Under a drone's payload rack hangs an air and weather sensor. It needs moving outside air but no direct sun or driven rain. Design the housing that surrounds it, 80 a year.

Datum: the rack's underside, at the housing's centre; seen from above with the nose towards you, x right, y aft; heights downwards. The rack has holes for 2.9 mm tapping screws at (±23, ±23), driven from above. The sensor is 76 x 60 mm and 80 mm high, and stands on a round dish whose top lies 165 mm down and is 154 mm across; its rim, 11 mm lower, is 160 mm across. Three 2.9 mm tapping screws come up through the dish on a 70 mm radius, at 90, 210 and 330 degrees. The sensor's cable enters from above through an M12 gland, 56 mm left of centre, which needs room for a spanner.

Sensor and dish pull with about 25 N in a hard landing.

Air has to get in and sun and rain mostly not, so the lower part is a stack of three louvre rings, 16 mm apart. Each ring's lip stands 2.5 to 3 mm outside the top of the ring below. Air rises through that gap and turns inwards, while drops run off the lip. If they stopped where their flare ends, the drum's edge and the upper two lips would hang 1 mm above the top of the ring below, and the lowest lip 2 mm above the dish, and level sun and driven rain would have a straight way in. So the drum's edge and all three lips run on 3 mm straight down: they overlap the rings by 2 mm and the dish by 1 mm, and still leave the air a gap of about 2.4 mm.

The rings would be loose parts in a mould. Sintered in PA12, they grow as one piece with three 7 mm pillars, which run from the roof down to the dish. The pillars carry the rings and take the dish's screws, so the 25 N goes straight up through them.

Above the rings is a closed drum, 172 mm across and 60 mm high with its edge. A narrower neck, 74 mm across and 58 mm high, reaches up to the rack. It leaves an open shelf on the drum's roof, where the gland sits with room for a spanner.

Walls are 1.5 mm. Four bosses in the neck hold the rack's screws. White paint keeps the sun's heat down.

The part in CadQuery (millimetres):

```python
"""Sensor shield. The origin is the brief's datum, but z points up, so the housing lies at negative z."""

from math import cos, radians, sin
import cadquery as cq


def sind(a): return sin(radians(a))


def cosd(a): return cos(radians(a))


def polar(r, a): return (r * cosd(a), r * sind(a))


def ring(r, count, start=0): return [polar(r, start + 360 * k / count) for k in range(count)]


def corners(x, y): return [(x, y), (-x, y), (-x, -y), (x, -y)]


PILOT = {2.2: 1.7, 2.9: 2.3}  # pilot holes of tapping screws
GLAND_THREAD = (12, 1.5)
SENSOR_R = 86
SENSOR_NECK_R = 37
SENSOR_NECK_H = 58
SENSOR_DRUM_H = 57
SENSOR_WALL = 1.5
LIP_DROP = 3  # the drum's edge and the lips run on straight down past their flare, to overlap what lies below
LOUVRES, LOUVRE_PITCH, PILLARS, SENSOR_SCREWS, SENSOR_GLAND = 3, 16, ring(70, 3, 90), corners(23, 23), (-56, 0)
DISH_Z = -SENSOR_NECK_H - SENSOR_DRUM_H - LOUVRES * LOUVRE_PITCH - 2


def turned(points):
    """A closed half section of (radius, height) points, revolved about z."""
    return cq.Workplane("XZ").polyline(points).close().revolve(360, (0, 0, 0), (0, 1, 0))


def rods(points, z, d, length):
    """Round rods of diameter d from height z, upwards or, with a negative length, downwards."""
    return cq.Workplane("XY", origin=(0, 0, z)).pushPoints(points).circle(d / 2).extrude(length)


r, w, roof = SENSOR_R, SENSOR_WALL, -SENSOR_NECK_H
eave = roof - SENSOR_DRUM_H
shield = turned([
    (10, 0), (SENSOR_NECK_R, 0), (SENSOR_NECK_R, roof), (r - 4, roof), (r - 1, roof - 1), (r, roof - 4),
    (r - 2, eave + 5), (r, eave), (r, eave - LIP_DROP), (r - w, eave - LIP_DROP), (r - w, eave), (r - 2 - w, eave + 5),
    (r - w, roof - 4), (r - 4, roof - w), (SENSOR_NECK_R - w, roof - w), (SENSOR_NECK_R - w, -2), (10, -2),
])
for k in range(1, LOUVRES + 1):
    z, out = eave - k * LOUVRE_PITCH, r - k
    top = z + LOUVRE_PITCH - 1
    shield = shield.union(turned([
        (67, top), (out - 3.5, top), (out - 3, z + 4), (out, z), (out, z - LIP_DROP),
        (out - w - 0.5, z - LIP_DROP), (out - w - 0.5, z), (out - 4.5, z + 4), (out - 5, top - w), (67, top - w),
    ]))

shield = (
    shield
    .union(rods(PILLARS, DISH_Z, 2 * 3.5, roof - DISH_Z - w / 2))
    .union(rods(SENSOR_SCREWS, -14, 2 * 3.7, 13))
    .cut(rods(SENSOR_SCREWS, 0, PILOT[2.9], -14))
    .cut(rods(PILLARS, DISH_Z, PILOT[2.9], 13))
    .cut(rods([SENSOR_GLAND], roof, GLAND_THREAD[0] + 0.3, -w))
)

result = shield
```
